In an air gripper, three jaws carry the user's fingers and slide 10 mm outward in greased, anodised T-slots: 14.06 mm wide at the neck, 28.4 × 12.06 at the foot, in a body of 53 mm radius. Measured closed, from gripper axis and slot floor, a steel cam's T-head (13.4 wide, 4.8 thick, 11.7 high, on a 5 mm web) leans inward 38.7° from vertical; its drawing faces cross the floor at radius 23.6, its top stands at 5.7, and it rises 12.8 to open the jaw, while a cover lies at 19, notched 14.8 wide out from radius 20. The finger sits at height 26 on M6 screws at radii 27.3 and 47.3 with an 8 mm key between, and loads the jaw with 650 N 20 mm higher; one jaw may briefly take the cam's whole 3.0 kN, and 1,800 are needed a year.

The hook can press with 3.0 / sin 38.7° = 4.8 kN while sliding, so the jaw is case-hardened 16MnCr5. It is milled from bar, and the sloping groove is broached before hardening.

The groove is 16 × 5 mm, giving the head 0.2 mm of play. Its lips are 5 mm thick and 7.4 mm apart, with 1 mm root radii. The foot is 43 mm long at its top, so 32.7 mm of that stays in the body when open and spreads the finger's tilting moment. Above it the neck runs inward under the cover as a low nose, 18.5 mm high. This carries the groove's back above the foot, where the raised head pushes.

Neck and foot are ground to 14 and 12 mm. A slanted relief in each corner lets the wheel run out. The cross slot is ground from the lips, so that hardening distortion does not shift the finger.

The model, in CadQuery:

```python
"""Jaw. Origin: the middle of the outer end's lower edge; x points outward."""

import math
import cadquery as cq

JAW_STROKE = 10
PISTON_STROKE = 12.8
BACKLASH = 0.25  # of a jaw on its hook; the air always holds one side in contact, and the slope makes up the lost travel
WEDGE = math.degrees(math.atan((JAW_STROKE + BACKLASH) / PISTON_STROKE))  # slope of the hooks from the axis
LEAD, HOLE_EDGE = 0.5, 0.3  # lead-in chamfers between the lips, and of threads
DRILL_POINT = 140
M6, M6_PITCH, M6_DEPTH, M6_DRILLED = 6, 1, 12, 15  # for the finger's screws
JAW_OUT, JAW_Z = 53.3, 56  # outer end when closed, from the gripper's axis, and underside, from the gripper's base
JAW_H, JAW_TOP_L, NECK_W = 26, 32, 14
FOOT_W, FOOT_H = 28, 12
FOOT_L, FOOT_CORNER = 43, 2
NOSE_L, NOSE_H = 36, 18.5  # the neck runs on under the cover
KEY_W, KEY_DEPTH, KEY_ROOT_R = 8, 4, 0.5  # cross slot 8 H9 that locates a finger
FINGER_HOLE_END, FINGER_HOLE_PITCH = 6, 20
FINGER_HOLES = (-FINGER_HOLE_END, -FINGER_HOLE_END - FINGER_HOLE_PITCH)
JAW_EDGE, FOOT_EDGE = 0.4, 0.6
RELIEF_W, RELIEF_DEPTH = 1.5, 0.9  # slanted, round-bottomed run-out for the grinding wheel between neck and foot
RELIEF_L = NOSE_L + 1  # it ends in the hook's groove, short of the lips
HOOK_R = 30  # where the back of a closed jaw's groove meets its underside
HOOK_GROOVE_W, HOOK_GROOVE_H, LIP_T, LIP_GAP = 16, 5, 5, 7.4  # sloping T-groove in the jaw
ROOT_R = 1  # at the roots of lips and hooks
TIP_LAND, TIP_SLOT_W, TIP_SLOT_L = 0.5, 2, 15.5  # blunts the pointed ends of lips and hooks
KEY_FIT = (0, 0.036)  # H9
KEY_MEAN = KEY_W + sum(KEY_FIT) / 2  # the cross slot is drawn in the middle of its limits, and each flank has half of their band


def slope_plane(x, z):
    """A plane across the hooks through (x, 0, z): its x is sideways, its y points outward and up, into the jaw behind the groove, its z up the slope."""
    return cq.Plane(origin=(x, 0, z), xDir=(0, -1, 0), normal=(-math.sin(math.radians(WEDGE)), 0, math.cos(math.radians(WEDGE))))


def slope_r(z, depth):
    """With the jaws closed, the radius at height z of a sloping face that lies so deep under the back of the groove."""
    return HOOK_R - (z - JAW_Z) * math.tan(math.radians(WEDGE)) - depth / math.cos(math.radians(WEDGE))


def tapped_hole(d, core, depth, drilled, point=DRILL_POINT):
    """What drill, countersink and tap take out, from z = 0 downward."""
    tip = drilled + core / 2 / math.tan(math.radians(point / 2))
    return (
        cq.Workplane("XZ")
        .polyline([(0, 0), (0, -tip), (core / 2, -drilled), (core / 2, -depth), (d / 2, -depth), (d / 2, -HOLE_EDGE), (d / 2 + HOLE_EDGE, 0)])
        .close()
        .revolve(360, (0, 0, 0), (0, 1, 0))
    )


def block_outline(x0, x1, width, inner, outer):
    """A rectangle along x with its corners cut off, by inner at x0 and by outer at x1; anticlockwise."""
    y = width / 2
    return [(x1, -y + outer), (x1, y - outer), (x1 - outer, y), (x0 + inner, y), (x0, y - inner), (x0, -y + inner), (x0 + inner, -y), (x1 - outer, -y)]


FOOT_OUTLINE = block_outline(-FOOT_L, 0, FOOT_W, FOOT_CORNER, JAW_EDGE)
NOSE_OUTLINE = block_outline(-NOSE_L, 0, NECK_W, JAW_EDGE, JAW_EDGE)
NECK_OUTLINE = block_outline(-JAW_TOP_L, 0, NECK_W, JAW_EDGE, JAW_EDGE)
JAW_SLOPE = slope_plane(HOOK_R - JAW_OUT, 0)  # through the back of the jaw's groove
LIP_TIP = slope_r(JAW_Z + TIP_LAND, HOOK_GROOVE_H) - JAW_OUT  # the land on the lips' lower tips, in the jaw's coordinates

finger_thread = tapped_hole(M6, M6 - M6_PITCH, M6_DEPTH, M6_DRILLED)

# Foot
jaw = (
    cq.Workplane(origin=(-FOOT_L, 0, 0))
    .box(FOOT_L, FOOT_W, FOOT_H, centered=(False, True, False))
    .edges("|X").chamfer(FOOT_EDGE)
    .edges("|Y and >Z and <X").chamfer(FOOT_EDGE)
    .edges("|Y and <Z and >X").chamfer(JAW_EDGE)
    .intersect(cq.Workplane().polyline(FOOT_OUTLINE).close().extrude(FOOT_H))
)

# Neck with its cross slot
for outline, top in ((NOSE_OUTLINE, NOSE_H), (NECK_OUTLINE, JAW_H)):
    jaw = jaw.union(cq.Workplane(origin=(0, 0, FOOT_H)).polyline(outline).close().extrude(top - FOOT_H))
jaw = jaw.edges(cq.selectors.NearestToPointSelector((-JAW_TOP_L, 0, NOSE_H))).fillet(KEY_ROOT_R)
cross_slot = (
    cq.Workplane(origin=(-JAW_TOP_L / 2, 0, JAW_H))
    .box(KEY_MEAN, 2 * NECK_W, 2 * KEY_DEPTH)
    .edges("|Y").fillet(KEY_ROOT_R)
)
jaw = jaw.cut(cross_slot).faces(">Z").edges().chamfer(JAW_EDGE)

# Grinding reliefs
for side in (-1, 1):
    jaw = jaw.cut(
        cq.Workplane("YZ")
        .center(side * NECK_W / 2, FOOT_H)
        .slot2D(2 * RELIEF_DEPTH, RELIEF_W, side * 45)
        .extrude(-RELIEF_L)
    )

# Sloping inner end with its T-groove
groove = (
    cq.Sketch()
    .push([(0, -HOOK_GROOVE_H / 2)])
    .rect(HOOK_GROOVE_W, HOOK_GROOVE_H)
    .reset()
    .vertices()
    .fillet(ROOT_R)
    .reset()
    .push([(0, -(HOOK_GROOVE_H + LIP_T) / 2)])
    .rect(LIP_GAP, HOOK_GROOVE_H + LIP_T)
    .reset()
    .push([(0, -HOOK_GROOVE_H - LIP_T - FOOT_L / 2)])
    .rect(2 * FOOT_W, FOOT_L)
    .reset()
    .clean()
)
jaw = jaw.cut(cq.Workplane(JAW_SLOPE).placeSketch(groove).extrude(FOOT_L, both=True))

# A lead-in for the cam's web above the lips, and a land on their lower tips
half = LIP_GAP / 2
jaw = jaw.cut(
    cq.Workplane("YZ", origin=(-RELIEF_L, 0, 0))
    .polyline([(-half - LEAD, FOOT_H), (-half, FOOT_H - LEAD), (half, FOOT_H - LEAD), (half + LEAD, FOOT_H)])
    .close()
    .extrude(RELIEF_L - FOOT_L)
)
jaw = jaw.cut(
    cq.Workplane()
    .center(LIP_TIP + TIP_SLOT_W / 2, 0)
    .slot2D(TIP_SLOT_L, TIP_SLOT_W, 90)
    .extrude(2 * TIP_LAND)
)

# Threads for the finger
for x in FINGER_HOLES:
    jaw = jaw.cut(finger_thread.translate((x, 0, JAW_H)))

result = jaw
```
